Web rollers turn on fixed axles, and an M8 screw enters each end of an axle. One common part goes under these screws.

- At a roller's end it clamps the inner ring of a 20 × 42 × 12 mm ball bearing. The inner ring is 27 mm across; the outer ring turns and must not be touched.
- The roller's tube is 60 mm across, with a 42 mm bearing seat. Its end stands 1 mm in front of the bearing's face and turns too.
- A bracket or arm may be clamped on the part's outer face, 5 mm from the bearing.
- At the wall end the same part bridges a 20 mm hole in an aluminium plate.
- Screw clamping force: up to 10 kN.
- 400 a year.

One stepped washer can do all three jobs. It is turned and parted from bright 6061-T6 bar, which suits 400 a year, and anodised.

The small step is 26 mm across, so it stays on the 27 mm inner ring. It is 2 mm high and therefore holds the larger flange 2 mm clear of the turning outer ring. The flange is 36 mm across and 3 mm thick, which makes the 5 mm total that brackets need.

Turned round, the flange's flat face spans the 20 mm hole in the wall plate and bears about 7.5 mm wide around it. Inside the ring's 0.5 mm chamfer there is no contact. From 21 to 26 mm it is 185 mm², so 10 kN presses with 54 MPa. The 9 mm bore clears the M8 screw.

CAD program (build123d, mm):

```python
"""Axle cap."""

from functools import cache
from build123d import *

CAP_D, CAP_T, CAP_STEP, RING_SEAT = 36, 5, 2, 26  # RING_SEAT bears on an inner ring only
CLEAR = {4: 4.5, 5: 5.5, 6: 6.6, 8: 9, 10: 11, 12: 13.5}  # ISO 273, medium


def half_section(rows):
    """Half the section of a round piece, from rows of (diameter, z) or (diameter, z, chamfer)."""
    corners, points = [Vector(row[0] / 2, row[1]) for row in rows], []
    for k, row in enumerate(rows):
        near = corners[k - 1], corners[(k + 1) % len(rows)]
        points += [corners[k] + (p - corners[k]).normalized() * row[2] for p in near] if len(row) > 2 else [corners[k]]
    with BuildSketch(Plane.XZ) as section:
        Polygon(*points, align=None)
    return section.sketch


@cache
def make_axle_cap():
    with BuildPart() as cap:
        revolve(half_section([(CLEAR[8], 0), (RING_SEAT, 0), (RING_SEAT, CAP_STEP), (CAP_D, CAP_STEP), (CAP_D, CAP_T, 0.5), (CLEAR[8], CAP_T)]), Axis.Z)
    return cap.part


result = make_axle_cap()
```
